This is the beam of a small linear axis. It carries a guide rail on top and encloses a drive screw. Positions are from a centre line 22 mm below the middle of the rail's underside (y to the rear, z up).

- Rail: 23 mm wide, 282 long. M5 screws every 30 mm reach 6.8 below it into a loose nut strip, 10 × 5.
- Screw axis: y −3.5, z 0, parallel to the rail within 0.05 over 120 mm.
- A 23.5 mm piston with a 24.7 mm ring runs on that axis. Its neck, with guide ribs 5 mm over both, leaves at the front.
- End caps: 283 apart, with spigots 25.98 × 4 on the screw axis and M4 screws at y ±10.5, z ±17, entering 10 mm.
- Cover strip: 10 × 0.15, inner face at y −21.9, over two magnetic strips 2 × 1.5.
- M5 slot nuts (slot 5) below and behind; size 8 switches behind, at z ±10.3.
- Load on the rail: 3,000 N.
- 1,500 a year.

Everything except the ends is constant along the length, so this is a 6063-T6 extrusion, 45 mm square, with all grooves in the die.

The 25 mm bore opens through a 5.4 mm slot. A die tongue of 491 mm² on a 5.4 mm neck would break, so the slot is extruded closed and milled open afterwards. The slot leaves the ribs 0.2 mm on each side.

The rail needs a true face. Its seat is milled 0.5 deep and 23.3 wide; the rail is pushed against the rear flank and 0.3 stays free in front. The 26 mm cap seats, 4.5 deep, are bored from this seat, which makes screw and rail parallel. A lead-in behind each seat lets the piston's ring enter the bore.

The rail's T-groove holds the nut strip and leaves 2.1 mm of wall over the bore. The M4 holes have 12.5 mm of thread for the screws' 10.

CAD program (FreeCAD, mm):

```python
"""Profile."""

import math
import FreeCAD as App
import Part
from FreeCAD import Vector

PITCH = {3: 0.5, 4: 0.7, 5: 0.8}
PROFILE_L = 283
SIDE = 45
HALF = SIDE / 2
BEAD_R = 3
VEE_AT, VEE_W = 18, 2.6  # grooves beside each corner bead
BORE_D = 25
AXIS_Y = -3.5  # the screw lies toward the slot
SLOT_W = 5.4
RECESS_W, RECESS_DEPTH = 10.6, 0.6
STRIP_Y = -HALF + RECESS_DEPTH  # the face that the cover strip lies on
HOLDER_W, HOLDER_T, HOLDER_BACK = 2, 1.5, 0.2  # magnetic strips, set back from the slot's flanks
NUT_GROOVE = (5.2, 1.8, 10.6, 6.4)  # mouth, lip, width, depth: slot 5 for M5 slot nuts
RAIL_GROOVE = (5.6, 2.3, 10.6, 7.9)
SENSOR_GROOVE = (5.2, 1.6, 6.6, 6.4)  # for size 8 T-slot proximity switches
SENSOR_Z = 10.3
DIE_R = 0.4
RAIL_SEAT_DEPTH = 0.5
SEAT_ROOM = 0.3  # the rail lies against the rear flank of its seat; the front flank stands clear
CAP_SEAT_D, CAP_SEAT_L = 26, 4.5  # H7, bored true to the rail's seat: screw and rail are parallel within 0.05 over the stroke
CAP_SCREWS = [(y, z) for y in (-10.5, 10.5) for z in (-17, 17)]
CAP_THREAD_L = 12.5
RAIL_W = 23
RAIL_Z = HALF - RAIL_SEAT_DEPTH
LEAD_IN, SEAT_LEAD_IN = 0.5, 0.3
X_AXIS = Vector(1, 0, 0)


def revolved(*points):
    """A solid about z from its half section (radius, z)."""
    corners = [Vector(r, 0, z) for r, z in points]
    face = Part.Face(Part.makePolygon([*corners, corners[0]]))
    return face.revolve(Vector(0, 0, 0), Vector(0, 0, 1), 360)


def point_length(d):
    return d / 2 / math.tan(math.radians(59))


def core_depth(m, thread_l):
    return thread_l + 2.5 * PITCH[m]


def tapped(m, thread_l):
    """A blind tapped hole from z = 0 down."""
    core, depth = m - PITCH[m], core_depth(m, thread_l)
    return revolved((0, 0), (m / 2, 0), (m / 2, -thread_l), (core / 2, -thread_l), (core / 2, -depth), (0, -depth - point_length(core)))


def end_face(x, way, y=0, z=0):
    """A placement across the axis whose z axis points along way * x."""
    return App.Placement(Vector(x, y, z), App.Rotation(Vector(0, -1, 0), Vector(0, 0, -way), Vector(way, 0, 0)))


def mirrored(points):
    """A whole outline from the half that lies above the first axis."""
    return [*points, *((u, -v) for u, v in reversed(points))]


def outline(points, radii):
    """A face in the YZ plane from its square corners (y, z) and their fillet radii."""
    corners = [Vector(0, y, z) for y, z in points]
    arcs = []
    for i, (corner, r) in enumerate(zip(corners, radii)):
        back = (corners[i - 1] - corner).normalize()
        ahead = (corners[(i + 1) % len(corners)] - corner).normalize()
        middle = corner + (back + ahead) * (r * (1 - math.sqrt(0.5)))
        arcs.append((corner + back * r, middle, corner + ahead * r))
    edges = []
    for i, (start, middle, end) in enumerate(arcs):
        edges.append(Part.LineSegment(arcs[i - 1][2], start).toShape())
        if radii[i] > 0:
            edges.append(Part.Arc(start, middle, end).toShape())
    return Part.Face(Part.Wire(edges))


def t_groove(mouth, lip, width, depth):
    """A T-groove in a face at 0, running in toward -y."""
    r = min(DIE_R, (width - mouth) / 4 - 0.05)
    points = mirrored([(1, mouth / 2), (-lip, mouth / 2), (-lip, width / 2), (-depth, width / 2)])
    return outline(points, [0, r, r, r, r, r, r, 0])


def side_grooves():
    """The grooves for slot nuts and switches in the underside and the rear face."""
    nut = t_groove(*NUT_GROOVE).translated(Vector(0, HALF, 0))
    sensor = t_groove(*SENSOR_GROOVE)
    return [
        nut.rotated(Vector(0, 0, 0), X_AXIS, -90),
        nut,
        sensor.translated(Vector(0, HALF, -SENSOR_Z)),
        sensor.translated(Vector(0, HALF, SENSOR_Z)),
    ]


def slot_opening():
    """The bore with the slot, the magnetic strips' seats and the cover strip's recess."""
    r = BORE_D / 2
    holder_z = SLOT_W / 2 + HOLDER_W + HOLDER_BACK
    points = mirrored([
        (AXIS_Y - math.sqrt(r**2 - (SLOT_W / 2)**2), SLOT_W / 2),
        (STRIP_Y + HOLDER_T, SLOT_W / 2),
        (STRIP_Y + HOLDER_T, holder_z),
        (STRIP_Y, holder_z),
        (STRIP_Y, RECESS_W / 2),
        (-HALF - 1, RECESS_W / 2),
    ])
    corners = [Vector(0, y, z) for y, z in points]
    arc = Part.Arc(corners[-1], Vector(0, AXIS_Y + r, 0), corners[0]).toShape()
    return Part.Face(Part.Wire([*Part.makePolygon(corners).Edges, arc]))


def profile_section():
    section = outline([(-HALF, -HALF), (HALF, -HALF), (HALF, HALF), (-HALF, HALF)], [BEAD_R] * 4)
    v = VEE_W / 2
    vee = outline([(v, 0), (0, v), (-v, 0), (0, -v)], [DIE_R] * 4)
    cuts = []
    for side in (-HALF, HALF):
        for at in (-VEE_AT, VEE_AT):
            cuts += [vee.translated(Vector(0, side, at)), vee.translated(Vector(0, at, side))]
    cuts.append(slot_opening())
    cuts.append(t_groove(*RAIL_GROOVE).translated(Vector(0, HALF, 0)).rotated(Vector(0, 0, 0), X_AXIS, 90))
    cuts += side_grooves()
    return section.cut(cuts).Faces[0]


seat, bore = CAP_SEAT_D / 2, BORE_D / 2
profile = profile_section().translated(Vector(-PROFILE_L / 2, 0, 0)).extrude(Vector(PROFILE_L, 0, 0))

# the rail's seat
profile = profile.cut(Part.makeBox(PROFILE_L, RAIL_W + SEAT_ROOM, RAIL_SEAT_DEPTH,
                                   Vector(-PROFILE_L / 2, -RAIL_W / 2 - SEAT_ROOM, RAIL_Z)))

screw_hole = tapped(4, CAP_THREAD_L)
# seats for the caps, with lead-ins for spigot and glide ring
cap_seat = revolved((0, 0), (seat + LEAD_IN, 0), (seat, -LEAD_IN), (seat, -CAP_SEAT_L), (bore + SEAT_LEAD_IN, -CAP_SEAT_L),
                    (bore - SEAT_LEAD_IN, -CAP_SEAT_L - 2 * SEAT_LEAD_IN), (0, -CAP_SEAT_L - 2 * SEAT_LEAD_IN))
cuts = []
for way in (-1, 1):
    for y, z in CAP_SCREWS:
        cuts.append(screw_hole.transformed(end_face(way * PROFILE_L / 2, way, y, z).toMatrix()))
    cuts.append(cap_seat.transformed(end_face(way * PROFILE_L / 2, way, AXIS_Y).toMatrix()))

result = profile.cut(cuts).removeSplitter()
Part.show(result)
```
